Below each rear rotor of a spraying drone hangs a hollow lance with a spinning-disc atomizer. It consists of two halves, parted in the plane of post and atomizer axis. Design the half that takes the screw heads.

Datum: lower end of the 20 mm post; x toward the atomizer, z up, in mm.
- M3 thread across the post at z 30. The rotor hub turns at z 45.
- Atomizer motor: 45 diameter, upright at x 90, z -197 to -165. A 7 square lug, standing on edge, points to the post at z -181.
- Drip valve: a neck like that lug at z -206; hose tail at x 48, top at z -161.
- The spinning disc starts at z -214.
- The other half takes 2.9 tapping screws at (52, -94) and (119, -160).
- A collar of 25.3 bore slides down over the closed halves, to z -22 to 40. It takes the heads of the M3 screws.
- Inside run a 10 hose and a 3.5 cable.
- Pesticide; 60,000 a year.

The half is a long open trough with seats for bought parts, so it is moulded, in PA6-GF30 to keep the hanging motor steady. Everything opens onto the parting plane. The lug and the valve's neck stand on edge, so each half needs only a V for them, and these hold motor and valve against turning.

The wall is 2.5 mm, but on the head's slopes only 1.8 mm below the motor and 2.1 mm above it. The top fits the post's 20 mm and is 25 mm outside, straight down to z -22 for the collar. It ends at z 40, 5 mm under the turning hub. Lower down the stem widens to 30 mm, which gives hose and cable a 25 mm way. A sloping link leads to a 50 mm head that closes round the motor.

The hose leaves through a 13 mm hole in the link's underside, right above the valve's tail.

Two ears, 9 mm across, have 3.2 mm clearance holes for the tapping screws. A third hole lets the M3 screw reach the post.

The model, in CadQuery:

```python
"""Lance shell. The origin is on the post's axis, 185 above its lower end; x points away from the atomizer, z up."""

import math
import cadquery as cq

DRAFT = math.tan(math.radians(1.2))
POST_D = 20
LANCE_TOP, LANCE_KNEE, LANCE_D, LANCE_WALL = -145, -258, 30, 2.5
ATOMIZER_X, ATOMIZER_D, ATOMIZER_Z = -90, 50, (-398, -314)
SPINNER_Z = (-382, -350)
LANCE_SCREWS = ((-52, -279), (-119, -345))
VALVE_X = 42
FEED_Z = -391
FEED_D = 7
COLLAR_L, COLLAR_SCREW = 62, 52

LANCE_FOOT = cq.Vector(ATOMIZER_X + 7, 0, ATOMIZER_Z[1] - 20)
LANCE_LINK = LANCE_FOOT - cq.Vector(0, 0, LANCE_KNEE)
LANCE_EAR, LANCE_NECK = 6, POST_D + 2 * LANCE_WALL


def profile_plane(x=0):
    """An upright plane through the axis at x, with the radius along -y."""
    return cq.Workplane(cq.Plane((x, 0, 0), (0, -1, 0), (-1, 0, 0)))


def lance_skin(wall=0):
    r, body, (z0, z1) = LANCE_D / 2 - wall, ATOMIZER_D / 2 - wall, ATOMIZER_Z
    neck = LANCE_NECK / 2 - wall
    knee = (0, 0, LANCE_KNEE)

    stem = (
        profile_plane()
        .polyline([
            (0, LANCE_TOP + wall),
            (neck, LANCE_TOP + wall),
            (neck, LANCE_TOP - COLLAR_L),
            (r, LANCE_TOP - COLLAR_L - 8),
            (r, LANCE_KNEE - 20),
            (0, LANCE_KNEE - 20),
        ])
        .close()
        .revolve(360, (0, 0, 0), (0, 1, 0))
    )
    link = (
        cq.Workplane(cq.Plane(knee, (0, -1, 0), LANCE_LINK))
        .workplane(offset=-20)
        .circle(r)
        .extrude(LANCE_LINK.Length + 20)
    )

    # the stem and the link meet in a mitre at the knee
    mitre = cq.Plane(knee, (0, -1, 0), cq.Vector(0, 0, 1) - LANCE_LINK.normalized())
    above = cq.Workplane(mitre).rect(400, 400).extrude(400)

    # the head's shoulder is rounded between its side and its slightly conical top
    shoulder = z1 - wall - 1.5
    slope = math.atan2(1.5, body - 3)
    run = (8 - wall) * math.tan((math.pi / 2 - slope) / 2)
    head = (
        profile_plane(ATOMIZER_X)
        .moveTo(0, z0 - wall - 0.6)
        .lineTo(1, z0 - wall - 0.6)
        .lineTo(body - 6, z0 - wall)
        .lineTo(body - 6, SPINNER_Z[0] - 3)
        .lineTo(body, SPINNER_Z[0] + 3)
        .lineTo(body, SPINNER_Z[1] - 3)
        .lineTo(body - 2, SPINNER_Z[1])
        .lineTo(body - 2, shoulder - run)
        .tangentArcPoint(
            (body - 2 - run * math.cos(slope), shoulder + run * math.sin(slope)),
            relative=False,
        )
        .lineTo(1, z1 - wall)
        .lineTo(0, z1 - wall)
        .close()
        .revolve(360, (0, 0, 0), (0, 1, 0))
    )
    return stem.intersect(above).union(link.cut(above)).union(head)


def lance_key(z, play=0):
    """A square way across the parting: the valve's neck and the motor's lug are held in these."""
    return (
        cq.Workplane("YZ", origin=(ATOMIZER_X + 15, 0, z))
        .transformed(rotate=(0, 0, 45))
        .rect(FEED_D + play, FEED_D + play)
        .extrude(ATOMIZER_D / 2 + 5 * play - 15)
    )


hole = 3.2

other_half = cq.Workplane("XZ", origin=(0, 0, LANCE_KNEE)).rect(500, 500).extrude(100)
part = lance_skin().cut(other_half)

# screw ears, each with a web to the wall
for (x, z), turn in zip(LANCE_SCREWS, (48, 0)):
    boss = cq.Solid.makeCone(
        4.5, 4.5 - LANCE_EAR * DRAFT, LANCE_EAR, cq.Vector(x, 0, z), cq.Vector(0, 1, 0)
    )
    height = LANCE_EAR - 1
    inset = height * DRAFT
    web = (
        cq.Workplane(cq.Plane((x, 0, z), (1, 0, 0), (0, 1, 0)))
        .transformed(rotate=(0, 0, turn))
        .center(4, 0)
        .rect(8, 4)
        .workplane(offset=height)
        .rect(8 - 2 * inset, 4 - 2 * inset)
        .loft(ruled=True)
    )
    part = part.union(cq.Workplane(obj=boss)).union(web)

# cavity and openings
valve_opening = (
    cq.Workplane("XY", origin=(ATOMIZER_X + VALVE_X + 1, 0, -335)).circle(13 / 2).extrude(35)
)
part = (
    part.cut(lance_skin(LANCE_WALL))
    .cut(lance_key(FEED_Z, 0.1))
    .cut(lance_key(sum(SPINNER_Z) / 2, 0.1))
    .cut(valve_opening)
)

# screw holes
ear_holes = cq.Workplane("XZ").pushPoints(LANCE_SCREWS).circle(hole / 2).extrude(-LANCE_EAR)
collar_hole = (
    cq.Workplane("XZ")
    .center(0, LANCE_TOP - COLLAR_L + COLLAR_SCREW)
    .circle(3.2 / 2)
    .extrude(-LANCE_NECK)
)

result = part.cut(ear_holes).cut(collar_hole)
```
